Design the standard deck plank of a portable wheelchair ramp. Six planks in a row fill 912 mm of each half, edge to edge, and must act together as one panel without rattling; the end pieces will copy whatever edges you choose. Each plank lies across the direction of travel with its ends in two channels that are 16.5 mm high and have their floors 332 mm apart. The channels' flat lower seats leave 291 mm unsupported. A rear wheel presses with 704 N, a castor with 500 N on a patch of 12 x 25 mm, and a walker's heel with 981 N on 50 x 50 mm. The surface gets wet and must still give grip, and the ramp is carried by hand, so every gram counts. Yearly need: 50,000.

Filling 912 mm with six gives a pitch of 152 mm. Over so many identical lengths extrusion is the obvious process: 6061-T6, sawn to 331 mm and anodised. That leaves 0.5 mm at each end.

The plank is 16 mm deep, 0.5 mm less than the channel. A 1.6 mm skin stands on four legs with 6 mm feet, which put metal low down where bending needs it. The section has about 9,500 mm⁴, so a rear wheel at mid-span causes about 65 MPa. The legs are at most 41 mm apart, to support the skin under castors and heels.

One edge has a tongue that tapers 10 degrees a side, the other a matching slot. The bodies stay 0.5 mm apart, so the wedge seats first and takes up all play.

Ribs 0.25 mm high at 2 mm pitch run across the direction of travel for grip. Where a groove parts the bands of ribs, the skin dips to keep its wall.

CAD program (FreeCAD, mm):

```python
"""Plank. Origin on the seam at the tongue, level with the feet."""

import math

import FreeCAD as App
import Part
from FreeCAD import Vector

WIDTH = 730
LOW_FLANGE = 2.5
RAIL_H = 22
TOP_FLANGE = 3
CHANNEL_H = RAIL_H - TOP_FLANGE - LOW_FLANGE
EDGE_R = 0.5
BOX_W = 9
INNER_BACK = 9
HINGE_Y = 15
DECK_L = WIDTH / 2 - BOX_W - HINGE_Y - INNER_BACK
PLANK_L = DECK_L - 1  # the end pieces alone set the channels apart
DECK_PLAY = 0.5  # in the channels
DECK_H = CHANNEL_H - DECK_PLAY
RIB_PITCH, RIB_H = 2, 0.25
GROOVE_W, GROOVE_DEPTH, GROOVE_FLANK = 4.5, 0.7, 50
SKIN_TOP = DECK_H - RIB_H
WALL, FOOT_W = 1.6, 6
TONGUE_L, TONGUE_T, TONGUE_TAPER = 4.5, 2.8, 10
TONGUE_Z = SKIN_TOP - WALL - TONGUE_T / 2
PLANK_PITCH = 152
PLANK_BANDS = 7
PLANK_RIBS = 8
LAND_W, SEAM_GAP = 8, 0.5  # a smooth strip beside each seam; the gap lets the wedge seat


def band_pitch(ribs):
    return ribs * RIB_PITCH + GROOVE_W


def groove(x, top, width=GROOVE_W, depth=GROOVE_DEPTH):
    """Points of a groove centred on x that hangs from the height top, from left to right."""
    floor = width / 2 - depth / math.tan(math.radians(GROOVE_FLANK))
    return [(x - width / 2, top), (x - floor, top - depth), (x + floor, top - depth), (x + width / 2, top)]


def prism(points):
    """A closed x-z outline, extruded over the length of the plank"""
    outline = [Vector(x, -PLANK_L / 2, z) for x, z in points]
    face = Part.Face(Part.makePolygon(outline + outline[:1]))
    return face.extrude(Vector(0, PLANK_L, 0))


def long_edges(shape):
    """The edges that run along y"""
    return [e for e in shape.Edges if e.BoundBox.YLength > PLANK_L / 2]


def leg():
    """A stiffening leg with its foot"""
    half = [
        (FOOT_W / 2, 0),
        (FOOT_W / 2, WALL),
        (WALL / 2, WALL),
        (WALL / 2, SKIN_TOP - WALL),
        (WALL, SKIN_TOP - WALL),
        (WALL, SKIN_TOP - WALL + EDGE_R),  # lies in the skin
    ]
    body = prism(half + [(-x, z) for x, z in reversed(half)])
    edges = [e for e in long_edges(body) if abs(abs(e.CenterOfMass.x) - WALL) > 0.01]
    return body.makeFillet(EDGE_R, edges)


def wedge(length):
    """A tongue that points to -x from x = 0"""
    base = TONGUE_T / 2
    tip = base - length * math.tan(math.radians(TONGUE_TAPER))
    body = prism([
        (0, TONGUE_Z - base),
        (0, TONGUE_Z + base),
        (-length, TONGUE_Z + tip),
        (-length, TONGUE_Z - tip),
    ])
    edges = [e for e in long_edges(body) if e.CenterOfMass.x < -length / 2]
    return body.makeFillet(EDGE_R, edges)


groove_x = LAND_W + GROOVE_W / 2
seam_x = PLANK_PITCH - SEAM_GAP
skin_bottom = SKIN_TOP - WALL

# the smooth strip, then the grooves and the ribbed bands
top = [(0, skin_bottom), (0, DECK_H - GROOVE_DEPTH), (GROOVE_DEPTH, DECK_H), (LAND_W, DECK_H)]
bottom = []
for band in range(PLANK_BANDS):
    x = groove_x + band * band_pitch(PLANK_RIBS)
    top += groove(x, SKIN_TOP)[:3]
    for rib in range(PLANK_RIBS):
        rib_x = x + GROOVE_W / 2 + rib * RIB_PITCH
        top += [(rib_x, SKIN_TOP), (rib_x + RIB_PITCH / 2, SKIN_TOP + RIB_H)]
    # the skin dips under each groove and keeps its wall
    bottom += groove(x, skin_bottom, GROOVE_W + WALL)
top += [(seam_x, SKIN_TOP), (seam_x, skin_bottom)]

plank = prism(top + bottom[::-1])

# room for the neighbour's jaw
room = Part.makeBox(TONGUE_L, PLANK_L, DECK_H, Vector(-TONGUE_L, -PLANK_L / 2, TONGUE_Z))
plank = plank.fuse(leg().translated(Vector(WALL / 2, 0, 0)).cut(room))
for n in range(1, PLANK_BANDS, 2):
    plank = plank.fuse(leg().translated(Vector(groove_x + (n + 0.5) * band_pitch(PLANK_RIBS), 0, 0)))

plank = plank.fuse(wedge(TONGUE_L))

# the slot for a tongue; it opens toward +x
jaw_bottom = TONGUE_Z - TONGUE_T / 2 - WALL
jaw = Part.makeBox(
    TONGUE_L + WALL,
    PLANK_L,
    skin_bottom + WALL / 2 - jaw_bottom,
    Vector(seam_x - TONGUE_L - WALL, -PLANK_L / 2, jaw_bottom),
)
jaw = jaw.makeFillet(EDGE_R, [e for e in long_edges(jaw) if e.CenterOfMass.z < jaw_bottom + 0.01])
plank = plank.fuse(jaw).removeSplitter()
plank = plank.cut(wedge(TONGUE_L + SEAM_GAP).translated(Vector(PLANK_PITCH, 0, 0)))

result = plank.removeSplitter()
Part.show(result)
```
